The collar crowns a ball launcher's column and carries its folding top.

Datum: column axis and top end; x forward, z up.
- Column: 50 mm round; M4 threads at z -34 left and right, z -31 in front. A cable channel behind, 24 wide, reaches x -41 and ends at z -64; its 6 mm harness runs on upward from there.
- Top: its flange, 60.6 wide, lands at z 13 and folds on an 8 mm pin at x 40, z 19. Springs squeeze this joint from outside with 1,320 N. Between flange and collar lies a fibre washer on each side, 16 round and 0.8 thick, sunk 0.2 into the flange.
- Two rubber buffers, 10 mm round, stand at x -26, y ±26, z 9.5.
- Latch lever: 11 wide, on two 4 mm pins at x -43, z 10.
- Control box fork: two screws 21.4 apart at x -49, z -66, on a face leaning 12°.
- Net post: 10 mm, upright at x 40, from below.

Balls of 40 mm pass through. The top loads the column with 11 N·m. 3,000 a year, indoors.

So many seats in one piece call for a moulding, and the hinge and latch loads call for glass-filled nylon.

The lower part is a sleeve that holds the column over 71 mm. Its bore needs draft, which alone would leave it loose, so eight ribs end 0.02 mm from the tube. That gap is nominal: tube and moulding each vary by a tenth or more, so the core's rib grooves start shallow and are deepened until the largest tube just enters. Over their 68 mm length, 11 N·m becomes about 160 N at each end. Three screws fix it.

The upper part is a tray, 61.8 mm wide, that receives the flange and its washers. Its cheeks run forward to the pivot and are about 4 mm thick there, so the springs can bend them inward onto the joint. Two ears at the rear hold the lever's pins, and a small rib below stops the lever when it is shut.

The mould parts down the middle. Slides form the tray from above, the sockets from below and the front screw's hole from the front, and the fork's two pilot holes are drilled. These are 2.5 mm, about 0.85 of their 2.9 mm tapping screws: 2.3 mm would be tight in glass-filled nylon and could split the wall beside them, which is only 1.35 mm thick.

The model, in CadQuery:

```python
"""Collar. The origin lies on the floor under the column, whose top end is at z 747."""

from math import atan2, copysign, cos, radians, sin, tan
import cadquery as cq

DRAFT = 1
BORE_DRAFT = 0.6
SHEET = 3  # chassis steel
BALL_BORE = 43  # for the ITTF 40 mm ball
HANGER_DRILL = 2.5  # for 2.9 tapping screws: glass-filled nylon wants 0.85 of the screw
CLEAR = {3: 3.4, 4: 4.5, 5: 5.5}  # clearance holes, ISO 273
TOWER_BACK = -44
COLUMN_D = 50
COLUMN_TOP = 747
FOOT_BACK = TOWER_BACK + SHEET
CHANNEL_HALF = 12
CHANNEL_TOP = 683
PIVOT = (40, 766)
PIVOT_D = 8
COLLAR_Z, COLLAR_R, COLLAR_BOSS, COLLAR_SCREW_Z = 676, 29.4, 30.3, 713
COLLAR_RIBS = (-135, -100, -80, -10, 10, 80, 100, 135)  # bear on the column
TRAY_Z, TRAY_SEAT, TRAY_TOP, TRAY_HALF, TRAY_REAR, TRAY_FRONT = 748, 760, 774, 35, -34, 31
FLANGE_HALF = 30.3
LEVER_AT = (-43, 757)
LEVER_HALF = 5.5
LATCH_PIN = 4
BUFFERS, BUFFER_Z = [(-25.9, y) for y in (-25.7, 25.7)], TRAY_SEAT - 3.5
HANGER_AT, HANGER_LEAN, HANGER_SCREWS = (-49, 681), 12, [(-10.7, 0), (10.7, 0)]  # the fork that the control box hangs on


def outline(corners, grow=0.0, plane="XY", offset=0.0):
    """A closed wire through corners (x, y) or (x, y, radius), moved outward by grow."""
    spots = [cq.Vector(c[0], c[1]) for c in corners]
    hand = copysign(1, sum(a.cross(b).z for a, b in zip(spots, spots[1:] + spots[:1])))
    turns = []
    for k, corner in enumerate(corners):
        come, go = (spots[k] - spots[k - 1]).normalized(), (spots[(k + 1) % len(spots)] - spots[k]).normalized()
        angle = atan2(come.cross(go).z, come.dot(go))
        out = cq.Vector(come.y + go.y, -come.x - go.x).normalized() * hand
        tip = spots[k] + out * (grow / cos(angle / 2))
        way = copysign(1, angle * hand)
        r = max(corner[2] + grow * way, 0.2) if len(corner) > 2 and corner[2] else 0
        leg = r * abs(tan(angle / 2))
        turns.append((tip - come * leg, tip - out * (way * r * (1 / cos(angle / 2) - 1)), tip + go * leg, r))
    first = turns[0][0]
    wire = cq.Workplane(plane).workplane(offset=offset).moveTo(first.x, first.y)
    for k, (start, middle, end, r) in enumerate(turns):
        if k:
            wire = wire.lineTo(start.x, start.y)
        if r:
            wire = wire.threePointArc((middle.x, middle.y), (end.x, end.y))
    return wire.close()


def oblong(x0, x1, y0, y1, r=0):
    return [(x0, y0, r), (x1, y0, r), (x1, y1, r), (x0, y1, r)]


def polar(r, angle):
    return r * cos(radians(angle)), r * sin(radians(angle))


def loft(*outlines):
    return cq.Workplane(obj=cq.Solid.makeLoft([o.val() for o in outlines], True))


def block(corners, z0, z1, draft=0.0, grow=0.0):
    """A prism that has its full size at z0 and narrows toward z1 by the draft."""
    foot = outline(corners, grow, offset=z0)
    if not draft:
        return foot.extrude(z1 - z0)
    return loft(foot, outline(corners, grow - abs(z1 - z0) * tan(radians(draft)), offset=z1))


def across(corners, y0, y1):
    """A prism for an outline in x and z that runs along y."""
    return outline(corners, plane="XZ", offset=-y0).extrude(y0 - y1)


def lens(corners, half, draft=0.6):
    """An outline in x and z that runs both ways from a parting at y = 0."""
    slim = -half * tan(radians(draft))
    return loft(*[outline(corners, g, "XZ", y) for y, g in ((-half, slim), (0, 0), (half, slim))])


def peg(d, start, end, draft=0.0):
    """A boss, pin or hole of diameter d at start that narrows toward end by the draft."""
    start = cq.Vector(start)
    way = cq.Vector(end) - start
    if not draft:
        return cq.Workplane(obj=cq.Solid.makeCylinder(d / 2, way.Length, start, way))
    return cq.Workplane(obj=cq.Solid.makeCone(d / 2, d / 2 - way.Length * tan(radians(draft)), way.Length, start, way))


def radial(d, angle, z, r0, r1, draft=0.0):
    return peg(d, (*polar(r0, angle), z), (*polar(r1, angle), z), draft)


COLLAR_SCREW_ANGLES = (-90, 0, 90)
COLLAR_SCREW_HEIGHTS = (COLLAR_SCREW_Z, COLLAR_SCREW_Z + 3, COLLAR_SCREW_Z)
SOCKET_X = 40  # upright barrel on the collar, for the post of the catching net
EAR_GAP = LEVER_HALF + 0.3
HANGER = cq.Plane(origin=(HANGER_AT[0], 0, HANGER_AT[1]), xDir=(0, -1, 0), normal=(-cos(radians(HANGER_LEAN)), 0, -sin(radians(HANGER_LEAN))))
HANGER_PILOT, HANGER_RIB, LUG_WALL = 8.5, 5.2, FOOT_BACK - 2.7


def collar_pockets():
    """The tray that takes the hinge flange, cored from above."""
    inner = FLANGE_HALF + 0.5
    well = block(oblong(TRAY_REAR + 3, TRAY_FRONT - 3, -inner, inner, 1), TRAY_Z + 3, TRAY_SEAT, -0.5)
    well = well.cut(peg(BALL_BORE + 9, (0, 0, TRAY_Z), (0, 0, TRAY_SEAT), 0.5))
    for x, y in BUFFERS:
        core = peg(5.5, (x, y, BUFFER_Z), (x, y, TRAY_Z + 3), DRAFT)
        well = well.cut(peg(11, (x, y, BUFFER_Z), (x, y, TRAY_Z), -DRAFT).cut(core))
    seat = block(oblong(-60, 60, -inner, inner), TRAY_SEAT, TRAY_TOP + 1, -0.5, 0.08)
    seat = seat.cut(block(oblong(-60, TRAY_REAR, -12, 12), TRAY_SEAT, TRAY_TOP + 1))
    return (
        well.add(seat)
        .add(block(oblong(TRAY_FRONT, 60, -inner + 0.05, inner - 0.05), TRAY_Z - 1, TRAY_SEAT, -0.5))
        .add(block(oblong(-60, TRAY_REAR, -EAR_GAP, EAR_GAP), TRAY_Z - 1, TRAY_TOP + 1, -0.5))
        .add(peg(BALL_BORE + 1.6, (0, 0, COLUMN_TOP), (0, 0, TRAY_SEAT), -0.5))
    )


def collar_sockets():
    """For the column, the cable channel, the harness and the net's post, and the hanger's seat, cored from below."""
    between = HANGER_SCREWS[1][0] - HANGER_RIB / 2
    column = peg(COLUMN_D + 0.45, (0, 0, COLUMN_TOP), (0, 0, COLLAR_Z), -0.5)
    rib = block(oblong(COLUMN_D / 2 + 0.02, COLLAR_R, -1, 1), COLLAR_Z + 3, COLUMN_TOP)
    for a in COLLAR_RIBS:
        column = column.cut(rib.rotate((0, 0, 0), (0, 0, 1), a))
    hanger_seat = outline(oblong(-CHANNEL_HALF - 4, CHANNEL_HALF + 4, -8, 2.4), plane=HANGER).extrude(2)
    hanger_seat = hanger_seat.intersect(block(oblong(HANGER_AT[0] - 0.5, 0, -20, 20), COLLAR_Z - 1, COLLAR_Z + 10))
    return (
        column.add(block(oblong(FOOT_BACK - 0.1, -15, -CHANNEL_HALF - 0.1, CHANNEL_HALF + 0.1), CHANNEL_TOP + 0.2, COLLAR_Z, -1))
        .add(block(oblong(FOOT_BACK + 2, -COLLAR_R - 0.6, -9, 9, 3), CHANNEL_TOP, COLLAR_Z + 11))
        .add(hanger_seat)
        .add(block(oblong(LUG_WALL - 2.5, LUG_WALL, -between, between), COLLAR_Z, COLLAR_Z + 10, BORE_DRAFT))
        .add(peg(11, (SOCKET_X, 0, COLLAR_Z), (SOCKET_X, 0, COLLAR_Z + 33), 0.6))
    )


def collar_moulding():
    px, pz = PIVOT
    collar = peg(2 * COLLAR_R, (0, 0, COLLAR_Z), (0, 0, TRAY_Z + 1)).rotate((0, 0, 0), (0, 0, 1), 135)
    for a, z in zip(COLLAR_SCREW_ANGLES, COLLAR_SCREW_HEIGHTS):
        collar = collar.union(radial(11, a, z, COLLAR_BOSS, 26, -DRAFT))
    wave = [(2, 738, 0), (14, 724, 12), (9, 706, 14), (-4, 696, 7), (1, 683, 0)]  # a raised line on each side
    line = across(wave + [(x + 1.4, z, r) for x, z, r in reversed(wave)], -35, 35)
    collar = collar.union(line.intersect(peg(2 * COLLAR_R + 1, (0, 0, COLLAR_Z), (0, 0, TRAY_Z))))
    collar = collar.union(lens([(TRAY_REAR, TRAY_Z), (TRAY_FRONT + 3, TRAY_Z), (px + 10.5, pz - 1, 8), (px + 6, TRAY_TOP, 5.5), (TRAY_REAR, TRAY_TOP)], TRAY_HALF - 0.7))
    for s in (-1, 1):  # a raised face that sweeps down toward the pivot
        collar = collar.union(across([(TRAY_REAR + 0.6, 762), (0, 761, 120), (TRAY_FRONT + 1, TRAY_Z + 2), (px + 9.3, pz - 1, 7), (px + 5.4, TRAY_TOP - 0.6, 4.8), (TRAY_REAR + 0.6, TRAY_TOP - 0.6)], s * (TRAY_HALF - 1), s * TRAY_HALF))
    collar = collar.union(lens([(-48.5, TRAY_Z, 3), (TRAY_REAR + 1, TRAY_Z), (TRAY_REAR + 1, 762), (-48.5, 762, 5)], EAR_GAP + 4.4))  # ears of the latch lever
    collar = collar.union(lens([(-28, 712), (-36.1, 715), (-36.1, 722), (-28, 730)], 1.5))  # the lever's stop
    for x, half in ((LUG_WALL, CHANNEL_HALF + 3), (HANGER_AT[0] - 0.5, HANGER_SCREWS[1][0] + HANGER_RIB / 2)):
        collar = collar.union(lens(oblong(x, -20, COLLAR_Z, COLLAR_Z + 10), half))
    collar = collar.union(peg(18, (SOCKET_X, 0, COLLAR_Z), (SOCKET_X, 0, COLLAR_Z + 33)))
    collar = collar.union(across(oblong(27, SOCKET_X - 4, COLLAR_Z, COLLAR_Z + 33), -2, 2))
    collar = collar.cut(collar_pockets()).cut(collar_sockets())
    for a, z in zip(COLLAR_SCREW_ANGLES, COLLAR_SCREW_HEIGHTS):
        collar = collar.cut(radial(CLEAR[4], a, z, 20, COLLAR_BOSS))
    collar = collar.cut(peg(PIVOT_D + 0.1, (px, -40, pz), (px, 40, pz)))
    return collar.cut(peg(LATCH_PIN - 0.05, (LEVER_AT[0], -12, LEVER_AT[1]), (LEVER_AT[0], 12, LEVER_AT[1])))


hanger_holes = (
    cq.Workplane(HANGER)
    .workplane(offset=1)
    .pushPoints(HANGER_SCREWS)
    .circle(HANGER_DRILL / 2)
    .extrude(-1 - HANGER_PILOT)
)

result = collar_moulding().cut(hanger_holes)
```
